Background: in a tracked machine's gearbox one driven gear turns two pinions, one for each track. The gear has dogs on both faces and drives the pinions directly. To steer, a pinion slides out of its dogs and stops while the shaft turns on.

Requirements, measured each way from the middle:
- Carry the gear, bore 36, 18 mm wide, fixed at the middle.
- Guide a pinion, bore 35, from 9 to 98 mm, with 10 mm of outward slide.
- Seat a 3 mm support washer at 119 mm, then a ball bearing of 30 mm bore, 16 mm wide.
- Worst tooth forces, all acting the same way: 3.2 kN at the middle and 5.9 kN at 40.5 mm on each side.
- Go in sideways through the case, with the gear already inside.
- Splash oil; 300 a year.

Torque passes from gear to pinion through the dogs, so the shaft only bends and needs no key or spline. It is a plain stepped bar, 276 mm long.

The diameters fall from the middle outward: 36.04 for a press fit in the gear, 34.94 for the sliding pinions, 30.01 at the bearings. Either end therefore passes through the gear before the press fit begins.

Each bearing, 130 mm out, carries (3.2 + 2 x 5.9) / 2 = 7.5 kN. Beside the gear, 9 mm out, the moment is 7.5 x 121 - 5.9 x 31.5 = 722 N m, which gives 172 MPa on 34.94 mm. That bending reverses every turn next to a press fit, so I use 42CrMo4 hardened to 45 HRC. The hardness also resists wear from a stopped pinion.

Square steps at the ends of the 36.04 mm seat, 0.55 mm high, would give the press fit no lead-in, and leave a sharp inner corner at the section with 172 MPa. So each end of the seat tapers down to 34.94 mm over its last 2 mm, with a 1 mm radius at the foot; 14 mm of full press fit remain. The radius runs out 0.14 mm beyond the gear, but stands only 0.01 mm proud there, within the pinion's 0.03 mm of radial play.

The bar is turned, hardened, then ground on all three diameters. The 30 mm seats are 19 mm long, for washer and bearing together.

The part in CadQuery (millimetres):

```python
"""Steering shaft."""

import cadquery as cq

B6206 = (30, 62, 16)
SEAT, TIGHT, PLAY = 0.01, 0.04, 0.06  # on shafts: k5 bearing seat, press fit, running fit
CENTRE_W = 18
STEER_D = 35
CENTRE_BORE = 36
STEER_END = 122
LEAD, FOOT_R = 2, 1  # taper at each end of the press seat, and the radius at its foot
EDGE = 0.5  # lead-in chamfer

end, seat = STEER_END + B6206[2], B6206[0] + SEAT
foot, neck = CENTRE_W / 2, STEER_D - PLAY
shoulder = STEER_END - 3

# upper half of the profile, (radius, z)
half = [
    ((CENTRE_BORE + TIGHT) / 2, foot - LEAD),
    (neck / 2, foot),  # a taper leads either end of the seat into the gear
    (neck / 2, shoulder),
    (seat / 2, shoulder),
    (seat / 2, end),
    (0, end),
]

shaft = (
    cq.Workplane("XZ")
    .polyline([(r, -z) for r, z in reversed(half)] + half)
    .close()
    .revolve(360, (0, 0, 0), (0, 1, 0))
)

# round the foot of each taper
shaft = (
    shaft.edges("%CIRCLE")
    .filter(lambda e: abs(abs(e.Center().z) - foot) < 1e-4)
    .fillet(FOOT_R)
)

# shaft ends and the outer corners of the bearing shoulders
shaft = (
    shaft.edges("%CIRCLE")
    .filter(
        lambda e: abs(abs(e.Center().z) - end) < 1e-4
        or (abs(abs(e.Center().z) - shoulder) < 1e-4 and e.radius() > seat / 2 + 1)
    )
    .chamfer(EDGE)
)

result = shaft
```
